- Job: carries one free-running wheel of a pool-cleaning robot and keeps it from sliding off.
- Datum: end face of the plastic stub that holds it, x = 0, outward positive.
- Stub: blind hole Ø5.94, 14 mm deep.
- Wheel hub: from x 0.3 to 13.2, end face Ø11.2, bore Ø6.2 to 6.4. The wheel needs some end play.
- A snapped-on cover leaves room of Ø15.7 out to x 18 beyond the hub.
- Load: 55 N when the robot is set down full of water, at worst on the tread's outer edge, x 20.
- Turns slowly, always wet with chlorinated or salted water and fine grit; no grease.
- Never taken out in service.
- 60,000 a year.

The pin is a cantilever: 55 N at 20 mm gives 1,100 N mm at the stub's face. At 6 mm diameter that is 1,100 / 21.2 = 52 MPa, low for stainless 316, which I choose for the chlorinated water.

Under the head it is 27 mm long. The head's underside stands 13.5 mm from the stub, which leaves the 12.9 mm hub 0.6 mm of end play, and 13.5 mm of the pin goes into the 14 mm hole. A rolled knurl, 0.15 mm over the diameter, grips the plastic there, so no clip or thread is needed. At Ø6.15 it passes the hub's Ø6.2 bore, through which the pin is pushed, and is still 0.21 mm over the hole.

The head is 10 mm across and 2 mm high. It bears on the hub's 11.2 mm face and stays well inside the cover. A 0.5 mm chamfer leads the tip into the hole, and the head's edge is rounded by the same amount. A short headed pin in these numbers is cold headed from wire, with hardly any waste.

The part in CadQuery (millimetres):

```python
"""Axle pin, along z with the head up: z = 0 is the head's underside, at x = 13.5 from the stub's face, and +z points outward. The knurl is drawn smooth."""

import cadquery as cq

PIN_EDGE = 0.5
AXLE_D = 6
AXLE_L = 27
AXLE_HEAD = (10, 2)

d = AXLE_D
length = AXLE_L
head = AXLE_HEAD

shank = cq.Workplane("XY").circle(d / 2).extrude(-length)
pin = (
    cq.Workplane("XY")
    .circle(head[0] / 2)
    .extrude(head[1])
    .union(shank)
    .faces("<Z")
    .edges()
    .chamfer(PIN_EDGE)
    .faces(">Z")
    .edges()
    .fillet(PIN_EDGE)
)

result = pin
```
